Lower plate of a six-armed drone's hub; the upper one lies 50 mm above. Millimetres from the hub's axis, x along arm 1; "opp." means also at the opposite point.
- Arm blocks every 60°: M4 at radii 238 and 252, ±16 across; 4 mm pins at 245, ±16. Their hinge ears hang past the edge, from radius 258.3. A stop swings through the edge, 16 wide in to radius 251 and 10 wide from there to 246.
- Legs, opp.: M4 at x 146, 170 and (218, ±7.5); pins at x 153, 163.
- Wall tabs 20 x 1.5: radius 227.25, ±80, every 60° from 30°.
- Battery posts, M4: (±124, ±72); (7, -108), (84, -108), opp.
- Circuit board, cooled from below: six M3, radius 80, from 0°.
- Sockets 21 x 10.5, M3 at x ±15: (27, -158), (71, -158), opp.
- Fuses, M3 at y ±27: (32.5, -110), (65.5, -110), opp.
- M6 aerials (±185, -100); M7 button (0, 205); leads (49, -176), (192, 0).
- Loads: 1.4 kN along an arm; 91 N m about x at a leg.
- 100 yearly.

The plate is mostly a pattern of holes, so it is laser-cut from flat sheet. The leg's twist sets the material: I estimate 300 MPa near the bracket, still to be tested, so I take 7075 with a yield of about 503 MPa, 2 mm thick.

The outline is a hexagon 468 mm across its flats, with the corners cut at radius 258 where the arm blocks end. An 18 mm wide notch at each arm lets the stop swing through.

Eight windows between radii 94 and 197 take out weight and leave 22 mm spokes. One spoke carries each leg's inner screws and pins. If a single spoke took an arm's whole 1.4 kN, it would see 1,400 / (14 × 2) = 50 MPa where the lead's slot at x = 192 narrows it to 14 mm. Four more windows would fit the pattern, but that metal stays, because the sockets, fuses and two of the battery posts sit there.

A hexagonal hatch 124 mm across lets air reach the circuit board. Pin holes are 4.1 mm, and the tab slots have 0.2 mm of play.

The part in build123d (millimetres):

```python
"""Bottom plate."""

import math
from build123d import *

CLEAR = {3: 3.4, 4: 4.5, 5: 5.5}
ARM_Z = 660
ARM_ANGLES = [60 * k for k in range(6)]
SIDE_ANGLES = [a + 30 for a in ARM_ANGLES]
HUB_FLAT, HUB_CORNER = 234, 258
PLATE = 2
FLOOR_Z = -30
BELLY_Z = FLOOR_Z - PLATE
BELLY_HATCH_FLAT = 62
BELLY_WINDOW_IN = 94
WINDOW_OUT = 197
SPOKE = 22
WINDOW_ANGLES = [15 + 30 * k for k in range(12)]
BELLY_WINDOW_ANGLES = [a for a in WINDOW_ANGLES if a % 180 not in (105, 135)]
NOTCH_L, NOTCH_W = 23, 18  # at each arm, for the stop that swings through
DOWEL_HOLE = 4.1
PANEL_OUT = 228
PANEL_T = 1.5
TAB_W = 20
TAB_AT = 80
TAB_PLAY = 0.2
BLOCK_SCREWS = [(x, y) for x in (-20, -6) for y in (-16, 16)]
BLOCK_DOWELS = [(-13, -16), (-13, 16)]
TRACK, SPLAY = 685, 14
SOLE_R, SOLE_AT = 7, 16  # the sole under a leg's foot; with the legs' track and splay it places the leg's lead
SKID_Z = SOLE_AT + SOLE_R
WEB_X = 158
WEB_TIE = 12
WEB_DOWEL = 5
BRACKET_TIES = [(WEB_X - WEB_TIE, 0), (WEB_X + WEB_TIE, 0)]
WEB_DOWELS = [(WEB_X - WEB_DOWEL, 0), (WEB_X + WEB_DOWEL, 0)]
BRACKET_SCREWS = [(218, -7.5), (218, 7.5)]
LEG_WIRE_ROOM = (18, 8)
LEG_WIRE_X = TRACK / 2 - (ARM_Z + BELLY_Z - SKID_Z) * math.tan(math.radians(SPLAY))
TIED_POSTS = [(x, y) for x in (-124, 124) for y in (-72, 72)]
END_POSTS = [(7, -108), (84, -108), (-7, 108), (-84, 108)]
SOCKETS = [(27, -158), (71, -158), (-27, 158), (-71, 158)]
SOCKET_W, SOCKET_L, SOCKET_SCREW, SOCKET_POLE = 10.5, 21, 15, 5.5  # XT90
PLUS_SIDES = [1, -1, -1, 1]  # the plus poles of two sockets face each other, so that the fields of their leads cancel
FUSE_Y = 110
FUSE_SCREW = 27
FUSES = [(x + side * SOCKET_POLE, math.copysign(FUSE_Y, y)) for (x, y), side in zip(SOCKETS, PLUS_SIDES)]
FUSE_SCREWS = [(x, y + s * FUSE_SCREW) for x, y in FUSES for s in (-1, 1)]
SOCKET_SCREWS = [(x + s * SOCKET_SCREW, y) for x, y in SOCKETS for s in (-1, 1)]
AERIALS = [(185, -100), (-185, -100)]
WIRE_HOLE = 6.5
PAYLOAD_LEAD_AT = (49, -176)
BUTTON_AT = (0, 205)
BUTTON_HOLE = 7.5
PDB_POST_R = 80


def turned(point, angle):
    """A point of the plane, turned about the origin."""
    c, s = math.cos(math.radians(angle)), math.sin(math.radians(angle))
    return (point[0] * c - point[1] * s, point[0] * s + point[1] * c)


def round_the_hub(points, angles, shift=0):
    return [turned((x + shift, y), a) for a in angles for x, y in points]


def hexagon(flat, rotation=0):
    """Corners of a hexagon whose flats stand so far from the middle; without rotation a corner lies on x."""
    return [turned((flat / math.cos(math.radians(30)), 0), rotation + 60 * k) for k in range(6)]


def outline(points):
    """A closed outline through (x, y) or (x, y, corner radius)."""
    with BuildSketch() as sketch:
        with BuildLine():
            Polyline([p[:2] for p in points], close=True)
        make_face()
        for x, y, radius in (p for p in points if len(p) == 3):
            fillet(sketch.vertices().sort_by_distance((x, y, 0))[0], radius)
    face = sketch.face()
    return face if face.normal_at().Z > 0 else -face


def sector(inner, outer, angle, spoke, radius):
    """A window about x, between two spokes that stand the angle apart."""
    with BuildSketch() as window:
        Circle(outer)
        Circle(inner, mode=Mode.SUBTRACT)
        apex = spoke / 2 / math.sin(math.radians(angle / 2))
        x, y = turned((2 * outer, 0), angle / 2)
        add(outline([(apex, 0), (apex + x, -y), (apex + x, y)]), mode=Mode.INTERSECT)
        fillet(window.vertices(), radius)
    return window.face()


def hub_plate_blank(hatch, window_in, window_angles):
    """What both plates share: outline, hatch, windows, slots for the panels' tabs, and the holes of root blocks and tie screws."""
    with BuildSketch() as blank:
        Polygon(*hexagon(HUB_FLAT), align=None)
        Polygon(*hexagon(HUB_CORNER, 30), align=None, mode=Mode.INTERSECT)
        fillet(blank.vertices(), 3)
        add(outline([(*p, 10) for p in hexagon(hatch)]), mode=Mode.SUBTRACT)
        with PolarLocations(HUB_CORNER, len(ARM_ANGLES)):
            RectangleRounded(2 * NOTCH_L, NOTCH_W, 3, mode=Mode.SUBTRACT)
        window = sector(window_in, WINDOW_OUT, 30, SPOKE, 8)
        add([window.rotate(Axis.Z, a) for a in window_angles], mode=Mode.SUBTRACT)
        for a in SIDE_ANGLES:
            with Locations(round_the_hub([(0, -TAB_AT), (0, TAB_AT)], [a], PANEL_OUT - PANEL_T / 2)):
                Rectangle(PANEL_T + TAB_PLAY, TAB_W + TAB_PLAY, rotation=a, mode=Mode.SUBTRACT)
        with Locations(round_the_hub(BLOCK_SCREWS, ARM_ANGLES, HUB_CORNER) + round_the_hub(BRACKET_TIES, (0, 180)) + TIED_POSTS):
            Circle(CLEAR[4] / 2, mode=Mode.SUBTRACT)
    return blank.face()


DOWELS = round_the_hub(BLOCK_DOWELS, ARM_ANGLES, HUB_CORNER) + round_the_hub(WEB_DOWELS, (0, 180))

with BuildPart() as plate:
    with BuildSketch():
        add(hub_plate_blank(BELLY_HATCH_FLAT, BELLY_WINDOW_IN, BELLY_WINDOW_ANGLES))
        with Locations(round_the_hub(BRACKET_SCREWS, (0, 180)) + END_POSTS):
            Circle(CLEAR[4] / 2, mode=Mode.SUBTRACT)
        with Locations(DOWELS):
            Circle(DOWEL_HOLE / 2, mode=Mode.SUBTRACT)
        with Locations(round_the_hub([(PDB_POST_R, 0)], ARM_ANGLES) + SOCKET_SCREWS + FUSE_SCREWS):
            Circle(CLEAR[3] / 2, mode=Mode.SUBTRACT)
        with Locations(SOCKETS):
            RectangleRounded(SOCKET_L + 0.5, SOCKET_W + 0.5, 1, mode=Mode.SUBTRACT)
        with Locations(*AERIALS, PAYLOAD_LEAD_AT):
            Circle(WIRE_HOLE / 2, mode=Mode.SUBTRACT)
        with Locations((LEG_WIRE_X, 0)):
            SlotOverall(*LEG_WIRE_ROOM, mode=Mode.SUBTRACT)
        with Locations(BUTTON_AT):
            Circle(BUTTON_HOLE / 2, mode=Mode.SUBTRACT)
    extrude(amount=PLATE)

result = plate.part
```
